- End washer that holds a hub or a sprocket on a 35 mm axle.
- An M12 hexagon screw in the axle's end presses it on with 12 kN.
- It bears on the hub's end face, which is at least 64 mm across. The axle's end stands 1 mm back inside the bore, whose mouth may be chamfered to 37 mm.
- Two opposite keyways run out through that face, to 20.8 mm from the centre. Their keys must not creep out.
- One end of the axle is in mud, the other in chain oil.
- 80 a year.

Because the axle stops short of the hub's face, the washer bridges an open bore and bends like a small plate. That sets its thickness.

The screw head presses at about 7.5 mm radius and the hub supports at 18.5 mm. So 12 kN / π x 11 mm = 42 N m acts across a diameter. With a 13 mm hole in a 50 mm disc, 6 mm of thickness gives 222 mm³ and 189 MPa. At 5 mm it would be 272 MPa, more than S235's yield of 235 MPa.

The 50 mm diameter also covers the keyways, with 3 mm to spare beyond their corners, so the keys stay in.

I drill it and part it off the bar, face the back, then tumble and zinc plate it.

CAD program (build123d, mm):

```python
"""Axle washer."""

from functools import cache
from build123d import *

CLEAR = {3: 3.4, 4: 4.5, 5: 5.5, 6: 6.6, 8: 9, 10: 11, 12: 13, 20: 20.5}
END_WASHER = (50, 6)


def steps(start, *stations):
    """The half outline of a turned face from z = start, through stations (diameter, z at its end)."""
    points = []
    for diameter, end in stations:
        points += [(diameter / 2, start), (diameter / 2, end)]
        start = end
    return points


def profile(outside, inside=None, chamfer=0.5):
    """The closed (r, z) section of a turned piece, anticlockwise, with a lead-in on every outer edge."""
    points = [Vector(p) for p in outside + (inside[::-1] if inside else [(0, outside[-1][1]), (0, outside[0][1])])]
    section = []
    for before, point, after in zip(points[-1:] + points, points, points[1:] + points[:1]):
        into, out = (point - before).normalized(), (after - point).normalized()
        section += [point - into * chamfer, point + out * chamfer] if point.X and into.cross(out).Z > 0.99 else [point]
    return [(round(p.X, 4), round(p.Y, 4)) for p in section]


AXLE_WASHER = profile(steps(0, END_WASHER), steps(0, (CLEAR[12], END_WASHER[1])))


def turned(section):
    with BuildSketch(Plane.XZ) as half:
        Polygon(*section, align=None)
    revolve(half.sketch, Axis.Z)


@cache
def make_axle_washer():
    with BuildPart() as washer:
        turned(AXLE_WASHER)
    return washer.part


result = make_axle_washer()
```
